- Needed: the sprung contact that both holds a fuse holder shut and takes 200 A from it, outdoors.
- Datum: axis of an M10 clamping bolt; x toward the insulator, z toward the holder's hinge.
- It is clamped against a copper carrier's face at z = −4, on 4 mm dowels at x = 8, y = ±8.5.
- The carrier then rises, its outer face at x = −21 (at z = 0), leaning 10° outward. It ends in a nose with its underside at z = 24, reaching x = −53.
- Holder: a cross pin 12 in diameter and 56 long, at rest at x = −65, z = 26. It arrives from −x, nearly level. The pin sits in a lug 9 thick, with a collar out to 6.5 from mid-plane. Behind it comes a body of 37 diameter centred at x = −94.
- A leaf and a coil spring push from below, toward +z. Total force on the pin is about 100 N at rest and 180 N as it passes over.
- A pull of 60 to 150 N must open it.

The contact must bend each time the pin passes and still carry full current. Plain copper would take a set, so I use beryllium copper, 1.5 mm thick, silvered. It is blanked and formed from strip.

It follows the carrier's riser about 1 mm away and levels out with its upper face at z = 22, 2 mm below the nose. From there it forks into two fingers, 54 mm over all, one for each end of the pin. The gap starts at 15 mm, which clears the lug and collar, and widens outward to pass the 37 mm body.

Each finger has a dimple under the pin with 30° flanks, a crest 8 mm further out, and a ramp falling at 27° that the arriving pin rides up. The steepness of the outer flank governs the opening pull, which still has to be measured.

The narrowest section is the 38 mm neck: 200 A / 57 mm² = 3.5 A/mm². That is acceptable in a short strip with heavy copper at its foot.

CAD program (build123d, mm):

```python
"""Latch contact."""

from math import cos, radians, sin, tan
from build123d import *

PAD_END = 13
BOLT_X, BOLT_HOLE = -67, 11
CONTACT_T, LEAF_T, LEAF_BEND = 1.5, 0.8, 4.5
CORNER = 3
TUBE_X = -161
LUG_X = 29
CONTACT_PIN_D = 12
CARRIER_T = 4
NOSE_W = 38
NOSE_TOP = 28
RISER_X = -18.5
RISER_ANGLE = 80
DRAINS = (-32, -45)
PIN_X, PIN_Z = TUBE_X + LUG_X - BOLT_X, 26
LIFT = 2
DIMPLE_ANGLE = 30
CREST = 8
RAMP_ANGLE = 27
RAMP_L = 25.5
FORK_W, FORK_ROOT, FORK_WAIST, FORK_OPEN = 54, -54, (-62, 7.5), (-98, 25)
DOWELS = [(8, 8.5), (8, -8.5)]
DOWEL_HOLE = 4.2
HOOD_HALF = 16.5
HOOD_Z = -CARRIER_T - CONTACT_T - LEAF_T


def polar(start, length, angle):
    return start[0] + length * cos(radians(angle)), start[1] + length * sin(radians(angle))


def riser(x, low, high):
    return [(x, low), (x - (high - low) / tan(radians(RISER_ANGLE)), high)]


LEAF_Z = NOSE_TOP - CARRIER_T - LIFT - CONTACT_T
DIMPLE = (PIN_X, PIN_Z - (CONTACT_PIN_D / 2 + CONTACT_T) / cos(radians(DIMPLE_ANGLE)))
CREST_AT = (PIN_X - CREST, DIMPLE[1] + CREST * tan(radians(DIMPLE_ANGLE)))
LATCH_PATH = [(PAD_END, HOOD_Z + LEAF_T), *riser(RISER_X - CARRIER_T, HOOD_Z + LEAF_T, LEAF_Z),
              (PIN_X + (LEAF_Z - DIMPLE[1]) / tan(radians(DIMPLE_ANGLE)), LEAF_Z), DIMPLE, CREST_AT]  # between contact and leaf


def rounded(*corners):
    """An outline from corners (x, y) or (x, y, radius)."""
    with BuildSketch() as outline:
        Polygon(*[c[:2] for c in corners], align=None)
        for x, y, radius in (c for c in corners if len(c) == 3):
            fillet(outline.vertices().sort_by_distance((x, y))[0], radius)
    face = outline.face()
    return face if face.normal_at().Z > 0 else -face


def both_sides(half):
    return half + [(x, -y, *radius) for x, y, *radius in reversed(half)]


def strip(path, radius, thickness, width, side=None):
    """A bent strip: its thickness lies to one side of the path, or astride it."""
    with BuildPart() as bent:
        with BuildSketch(Plane.XZ):
            with BuildLine():
                FilletPolyline(*path, radius=radius)
                if side:
                    offset(amount=thickness, side=side)
            make_face() if side else trace(line_width=thickness)
        extrude(amount=width / 2, both=True)
    return bent.part


def latch_path(ramp):
    return LATCH_PATH + [polar(CREST_AT, ramp, 180 + RAMP_ANGLE)]


FORK_FOOT = [(PAD_END, HOOD_HALF), (-PAD_END, NOSE_W / 2)]
FORK_PLAN = [(DRAINS[0] - 2, NOSE_W / 2, CORNER), (FORK_ROOT - 2, FORK_W / 2, CORNER)]
ramp = RAMP_L
thickness = CONTACT_T
side = Side.RIGHT

far = PIN_X - 2 * RAMP_L
with BuildPart() as fork:
    add(strip(latch_path(ramp), LEAF_BEND, thickness, 2 * FORK_W, side))
    with BuildSketch():
        add(rounded(*both_sides([*FORK_FOOT, *FORK_PLAN, (far, FORK_W / 2), (far, FORK_OPEN[1]), FORK_OPEN, FORK_WAIST, (FORK_ROOT, FORK_WAIST[1], CORNER)])))
    extrude(amount=2 * NOSE_TOP, both=True, mode=Mode.INTERSECT)
    Hole(BOLT_HOLE / 2)
    with Locations(*DOWELS):
        Hole(DOWEL_HOLE / 2)

result = fork.part
```
